A loose steel bowl must sit centred and earthed on a spin coater's deck, lift out by hand, and bear 161 N when someone leans on its rim. In mm above the deck and about the spindle's axis, the underside of the bowl's rim lies at 18, between a wall about 246 across with a 3.8 radius under the rim and a skirt of 275.6 inside diameter with a 2.8 radius, which ends at 3.2. The same support, 200 a year, clamps a drip tray's 0.8 thick flange, 271 across, onto six M3 threaded standoffs that end at 2.5 on a 264 circle round the deck's 252 opening, with a foam seal of 271 beneath the flange, and it is splashed with acetone and photoresist.

One ring can carry the bowl and clamp the tray. I turn it from 6061 tube: it conducts, solvents do not harm it, and its seat and outside come out true to each other.

It is 274.6 mm outside, so the bowl's skirt has 0.5 mm of play all round, enough to lift off by hand. The top edges are chamfered, 2.5 mm outside and 1.5 mm inside, to clear the bowl's radii; on a sharp corner the bowl would ride up instead of sitting flat.

A rebate of 272 × 3.1 mm underneath takes the flange and seal. The ring then bears on the flange, and its outer lip hangs 0.2 mm over the deck, which leaves room for the deck's paint.

Six counterbores, 3.5 mm deep, sink the 3 mm screw heads below the seat. The whole ring is left bare. Splashed acetone softens common powder coats, and 6061 needs none here. Bare seat, rebate and counterbores also lead the bowl's charge through the screws to the deck.

CAD program (build123d, mm):

```python
"""Seat ring, the way up it is fitted: z = 0 is its underside, 0.2 above the deck."""

import math
from build123d import *

UP = (Align.CENTER, Align.CENTER, Align.MIN)
FINE = 16  # M16 x 1
CLEAR = {2.5: 2.9, 3: 3.4, 4: 4.5, 5: 5.5, FINE: 16.4}


def circle_of(d, start=0, count=4):
    """Places evenly spaced on a circle."""
    return [(d / 2 * math.cos(a), d / 2 * math.sin(a)) for a in (math.radians(start + 360 * k / count) for k in range(count))]


SHEET_T = 1.5
DECK_HOLE = 252
BOWL_OD = 278
BOWL_T = 1.2
RING_TOP, RING_PLAY, RING_LEADS = 18, 1, (1.5, 2.5)  # the seat under the rim, with lead-ins inside and outside
RING_GAP = 0.2  # over the deck, for the deck's paint
RING_OD, RING_H = BOWL_OD - 2 * BOWL_T - RING_PLAY, RING_TOP - RING_GAP
RING_SCREWS = circle_of(264, 30, 6)
RING_COUNTERBORE, RING_SINK, DECK_STANDOFF_L = 6, 3.5, 4
TRAY_OD = 271
TRAY_T = 0.8
GASKET_ROOM = DECK_STANDOFF_L - SHEET_T
REBATE_D, REBATE_H = TRAY_OD + 1, GASKET_ROOM + TRAY_T - RING_GAP  # in the seat ring


def rims(part, d):
    """A turned part's circular edges of one diameter, from the lowest up."""
    return part.edges().filter_by(GeomType.CIRCLE).filter_by(lambda edge: math.isclose(edge.radius, d / 2)).sort_by(Axis.Z)


with BuildPart() as ring:  # centres the bowl and clamps the tray on the deck's standoffs; bare all over, as acetone softens powder coat, and so earths the bowl
    Cylinder(RING_OD / 2, RING_H, align=UP)
    Hole(DECK_HOLE / 2)
    for d, lead in zip((DECK_HOLE, RING_OD), RING_LEADS):
        chamfer(rims(ring, d)[-1], lead)
    Cylinder(REBATE_D / 2, REBATE_H, align=UP, mode=Mode.SUBTRACT)
    with Locations((0, 0, RING_H)), Locations(*RING_SCREWS):
        CounterBoreHole(CLEAR[3] / 2, RING_COUNTERBORE / 2, RING_SINK)

result = ring.part
```
